A track trolley of 40 kg has two bars across it, under its frame. They carry the lifting handles, the sliding rail guides and much of the equipment. Positions are from mid-length, the same on both sides.

- Hangs under two frame members at 365 mm, M5.
- Guide bearing blocks sit against its inner side, with M5 threads at 451 and 569.
- A handle stands on top, M5 at 528 and 622; its grip ends at 637.
- Tray and shelves sit on top at 335, 410 and 475, a sensor plate at 158 and 202 on the left only, a bridge underneath at 12, sensor holders outside at 512; all M5, and some will need adjusting along the bar.
- A moving cross-piece comes in to 657.5; leave at least 20 mm for fingers.
- Worst load: setting down, 200 N upward at 741, through the blocks.
- Room below the members: 25 mm.
- Outdoors; 40 a year.

So many M5 points on all four sides, some of them adjustable, call for slots rather than holes. I use anodised 20 x 20 mm slotted profile in 6063, sawn to length and drilled in a jig. It leaves 5 mm of the height free.

The length is 1,274 mm. Each end then lies at 637 mm, flush with the handle, and 20.5 mm stay open to the moving cross-piece.

Only the joints that carry the guides and the frame get holes, six of 5.5 mm. Four run crosswise at 451 and 569 mm for the blocks, and two run upright at 365 mm for the members. Everything else hangs on slot nuts.

Setting down bends the bar most at the members: 200 N × (741 − 365) mm = 75 N m. With the upright hole taken off, the section there has a modulus of about 710 mm³, so the stress is 106 MPa, against at least 170 MPa of yield strength in 6063-T6.

The part in CadQuery (millimetres):

```python
"""Handle bar."""

import cadquery as cq

SIDES = (-1, 1)
CLEAR = {3: 3.4, 4: 4.5, 5: 5.5}
GRID = 20
SLOT = [(3.1, 0), (3.1, 1.8), (5.5, 1.8), (5.5, 3.4), (2.8, 6.1)]  # half width, depth
CORE_HOLE = 4.2
MEMBER_X = 365
BAR_END = 637
SLIDE_OUT = 42
CROSSHEAD = (10, 104, 22)
CROSSHEAD_X = 385
BUFFER = (18, 4)
BLOCK = 20
SPRING_X = 579
SHAFT_X = CROSSHEAD_X + CROSSHEAD[0]
BLOCK_X = SHAFT_X + BUFFER[1] + SLIDE_OUT
SPRING_BLOCK_X = SPRING_X - BLOCK


def profile_section():
    """Outline of a slotted profile, as a list of corners."""
    out = GRID / 2
    face = [(1 - out, -out)]
    face += [(-half, depth - out) for half, depth in SLOT]
    face += [(half, depth - out) for half, depth in SLOT[::-1]]
    face.append((out - 1, -out))
    rim = []
    for quarter in range(4):
        rim += face
        face = [(-y, x) for x, y in face]
    return rim


def cross_holes(xs):
    """Holes right through from side to side: 5.5 for M5 in this 20 mm bar. Only a 40 mm profile gets wider ones, for a sleeve round the screw."""
    return cq.Workplane("XZ").pushPoints([(x, 0) for x in xs]).circle(CLEAR[5] / 2).extrude(GRID, both=True)


BLOCK_SCREW_X = [side * (x + BLOCK / 2) for x in (BLOCK_X, SPRING_BLOCK_X) for side in SIDES]

member_holes = (
    cq.Workplane("XY")
    .pushPoints([(side * MEMBER_X, 0) for side in SIDES])
    .circle(CLEAR[5] / 2)
    .extrude(GRID, both=True)
)

bar = (
    cq.Workplane("YZ")
    .polyline(profile_section())
    .close()
    .moveTo(0, 0)
    .circle(CORE_HOLE / 2)
    .extrude(BAR_END, both=True)
    .cut(cross_holes(BLOCK_SCREW_X))
    .cut(member_holes)
)

result = bar
```
